- Connects a hose to a chiller's coolant tank. Each tank has three: two point down from the floor, one sideways. The floor must drain fully.
- Datum: the tank's outer face, on the hose's axis; outward is positive.
- Tank: polyethylene, 3.5 mm wall, 16 mm hole. The joint is permanent.
- Foam round the joint: 6 mm thick, with a 28 mm hole that nothing may overstep.
- Hose: rubber, 12.7 mm bore; its end lies at 6 mm. An ear clamp 7 mm wide is centred at 14 mm.
- One of the three also carries a lift-out strainer. Its tail, 11.5 mm across and 5 mm long, drops in from inside the tank.
- Flow: 3.8 L/min, from a vented tank with about 0.1 m of coolant.
- Water and glycol, -10 to 40 °C.
- 6,000 a year.

One moulding serves all three places. Only one needs the strainer's seat, but giving it to all saves a second mould. HDPE is the tank's own material, so the part can be spin-welded on.

- **Weld.** The flange is 26 mm across and 2 mm thick. A 15.8 mm pilot centres it and goes 2.5 mm into the 3.5 mm wall. It thus ends below the floor inside and holds no coolant back. A 16 mm pilot would have no play in its 16 mm hole and might jam before it spins; this one has 0.2 mm. A 28 mm flange would fill the foam's 28 mm hole, and the weld's flash would overstep it; 26 mm leaves the flash 1 mm all round.
- **Hose end.** A 14 mm bead at 23 mm stretches the 12.7 mm hose by 10 %. The clamp sits on the slimmer stem behind it, so the hose cannot slide off. Slides in the mould free the bead.
- **Bore.** Its narrowest point is 9.2 mm, or 66 mm², where 3.8 L/min flows at 63 / 66 = 0.95 m/s. It widens inward for the core.
- **Strainer seat.** It is 12 mm wide and 5.5 mm deep, so the tail does not touch bottom. Its play is 0.5 mm: 0.1 mm would be less than two moulded parts can vary, and the tail might stick.
- **Gate.** A flat 1 mm deep in the flange keeps its stub within the flange's round, so the flash has its 1 mm there too.

CAD program (FreeCAD, mm):

```python
"""Spigot."""

import FreeCAD as App
import Part
from FreeCAD import Vector

SPIGOT_PILOT, SPIGOT_FLANGE, PILOT_L, STRAINER_TAIL = 15.8, 26, 2.5, (11.5, 5)
GATE_FLAT = 1  # on the flange: a gate's vestige of 0.5 stays within its round, and leaves the weld's flash its room


def turned(*outline):
    """A solid of revolution about z; the outline is closed along the axis."""
    points = [(0, outline[0][1]), *outline, (0, outline[-1][1]), (0, outline[0][1])]
    half = Part.Face(Part.makePolygon([Vector(r, 0, z) for r, z in points]))
    return half.revolve(Vector(0, 0, 0), Vector(0, 0, 1), 360)


seat, deep, flange, pilot = (STRAINER_TAIL[0] + 0.5) / 2, STRAINER_TAIL[1] - PILOT_L + 0.5, SPIGOT_FLANGE / 2, SPIGOT_PILOT / 2
spigot = turned((6, 28), (7, 23), (6.6, 21), (6.8, 5), (8.5, 2), (flange, 2), (flange, 0), (pilot, 0), (pilot, -PILOT_L))
spigot = spigot.cut(turned((4.6, 28), (4.9, deep + 2), (seat, deep), (seat + 0.05, -PILOT_L)))
spigot = spigot.cut(Part.makeBox(2 * GATE_FLAT, SPIGOT_FLANGE, 2, Vector(flange - GATE_FLAT, -flange, 0)))

result = spigot
Part.show(result)
```
